Behind the plywood end panels of a pallet car run horizontal rails that back the panels up when a load leans on them. Each spans the 1280 mm between two uprights that are 50 mm deep in the direction of the load; one upright in the car is 60 mm deep, flush on the panel's side. Panel screws, M5, come in through the inner face at 150 and 440 mm to either side of the middle. If the car hits its buffers at low speed, the pallets of one deck push with up to 2 kN, at worst on a single rail at mid-span. On three of the five rails in a car, upright bars for a control cabinet, 80 mm wide, also meet the outer face, 360 mm to each side of the middle. The yearly need is 150.

A rail that is as deep as the 50 mm uprights gives the panel one flat plane and the cabinet's bars another, so I take 50 x 40 x 5 mm S235 tube and lay its 50 mm side along the push.

As a simple beam with everything at mid-span it sees 2 kN × 1.28 m / 4 = 640 N·m. On about 9.2 cm³, with the rounded corners taken off, that is some 70 MPa. The welded ends make it stiffer still.

The ends are sawn square at 1280 mm and butt against the uprights, which is quick to jig and weld.

Four M5 threads go straight into the 5 mm wall of the inner face. They are drilled and tapped after the guard is welded, so that they meet the panel's holes. With them alone the rail would have no opening while its ends are welded shut, and the hot air inside would blow through the last weld. So a 3.5 mm vent hole goes into the middle of the underside before welding. It lies halfway between the inner and the outer face, where the push doesn't stretch or squeeze the tube. The outer face stays plain, and the same rail fits with or without the cabinet.

The model, in build123d:

```python
"""Guard rail."""

from build123d import *

X = Vector(1, 0, 0)
Y = Vector(0, 1, 0)
Z = Vector(0, 0, 1)
POST_Y = 660
GUARD_TUBE = (50, 40, 5, 8)
PANEL_SCREWS = (-440, -150, 150, 440)  # drilled and tapped after welding
VENT_HOLE = 3.5  # drilled before the ends are welded shut


def at(point, normal):
    return Plane(Vector(point), z_dir=normal).location


def holes(d, depth, normal, points):
    """Holes that start at points on a face with that outward normal."""
    with Locations(*[at(p, normal) for p in points]):
        Cylinder(d / 2, depth, align=(Align.CENTER, Align.CENTER, Align.MAX), mode=Mode.SUBTRACT)


def span(size, middle=0):
    return middle - size / 2, middle + size / 2


def hollow(w, h, wall, r):
    """The section of a rectangular tube."""
    with BuildSketch() as sketch:
        RectangleRounded(w, h, r)
        RectangleRounded(w - 2 * wall, h - 2 * wall, r - wall, mode=Mode.SUBTRACT)
    return sketch.sketch


ACROSS = {"X": Plane.YZ, "Y": Plane((0, 0, 0), x_dir=X, z_dir=Y), "Z": Plane.XY}


def tube(section, axis, start, end):
    """A length of rectangular tube; along X or Y, the section's height stands upright."""
    extrude(ACROSS[axis].offset(start) * hollow(*section), end - start, dir=ACROSS[axis].z_dir)


HALF_TUBE, TUBE_WALL = GUARD_TUBE[0] / 2, GUARD_TUBE[2]


def guard_rail():
    tube(GUARD_TUBE, "Y", *span(2 * POST_Y - GUARD_TUBE[1]))


def panel_rail():
    guard_rail()
    holes(5, TUBE_WALL, -X, [(-HALF_TUBE, y, 0) for y in PANEL_SCREWS])


with BuildPart() as rail:
    panel_rail()
    holes(VENT_HOLE, TUBE_WALL, -Z, [(0, 0, -GUARD_TUBE[1] / 2)])

result = rail.part
```
